- A column stands on a faced pad and has to be brought into line with a second column over 2 m away. This part sets its height and lean in small steps.
- The column's foot is 590 × 420. From its centre, M16 screws stand at x = −265, 0 and 265 in two rows, y = ±175.
- In one row there are also 12 mm pins at x = ±110, fitted after alignment.
- Fitters change the part with the screws slack but still in place. They can reach only the long outer edges of the foot.
- The nominal gap between foot and pad is 1 mm.
- The load is steady pressure from the screws and the column. The shop is dry.
- 120 a year.

Because the screws stay in, holes won't do: each screw needs a slot open at one edge. The shim is a strip 590 × 70 for one row of screws, pushed in from outside with its slots leading. Its back edge then lies flush with the foot's edge.

The slots are 17.5 wide, the usual clearance for M16, and end just past the strip's middle. That leaves 26 mm of unbroken metal behind them, which keeps the strip in one piece.

There are five slots, at x = 0, ±110 and ±265. The pair at ±110 is needed only in the row with pins, but with it one shape fits both rows and both columns.

It is laser-cut from 1 mm DC01 sheet, which matches the nominal gap, and oiled. Paint would creep under the screws' load.

One thickness couldn't set the column in small steps: with the rows 350 apart, 1 mm more or less under one of them leans the column by 2.9 mm per metre of height. So each row also has a set of the same outline in steel shim stock, oiled too: one each of 0.05, 0.1 and 0.5 mm and two of 0.2 mm. Stacked with the 1 mm strip or in its place, they give steps of 0.05 mm up to 2.05 mm. One such step under one row leans the column by 0.14 mm per metre. The thinnest strips would buckle if pushed in alone, so they go in lying on a thicker one.

The model is the 1 mm strip. With SHIM_T set to another thickness, the same program builds each of the others.

The model, in CadQuery:

```python
"""Column shim. The origin is the middle of the strip's underside, at y = 175 from the foot's centre; the slots open toward -Y. For the other row it is turned half round."""

import cadquery as cq

CLEAR = {3: 3.4, 4: 4.5, 5: 5.5, 6: 6.6, 8: 9, 10: 11, 12: 13.5, 16: 17.5}  # ISO 273 medium holes
SHIM_T = 1  # nominal; 0.5, 0.2, 0.1 and 0.05 give the set's thinner strips, stacked with the screws slack until both columns are in line
SOLE_W = 590
SOLE_L = 420
SOLE_ROW = 175
SOLE_SCREWS = [(x, s * SOLE_ROW) for s in (-1, 1) for x in (-265, 0, 265)]  # M16
SOLE_DOWELS = [(x, -SOLE_ROW) for x in (-110, 110)]
length = SOLE_W
width = SOLE_L - 2 * SOLE_ROW
holes = SOLE_SCREWS + SOLE_DOWELS

result = (
    cq.Workplane("XY")
    .rect(length, width)
    .extrude(SHIM_T)
    .pushPoints([(x, -width / 2) for x in sorted({x for x, _ in holes})])
    .slot2D(width + CLEAR[16], CLEAR[16], 90)
    .cutBlind(SHIM_T)
)
```
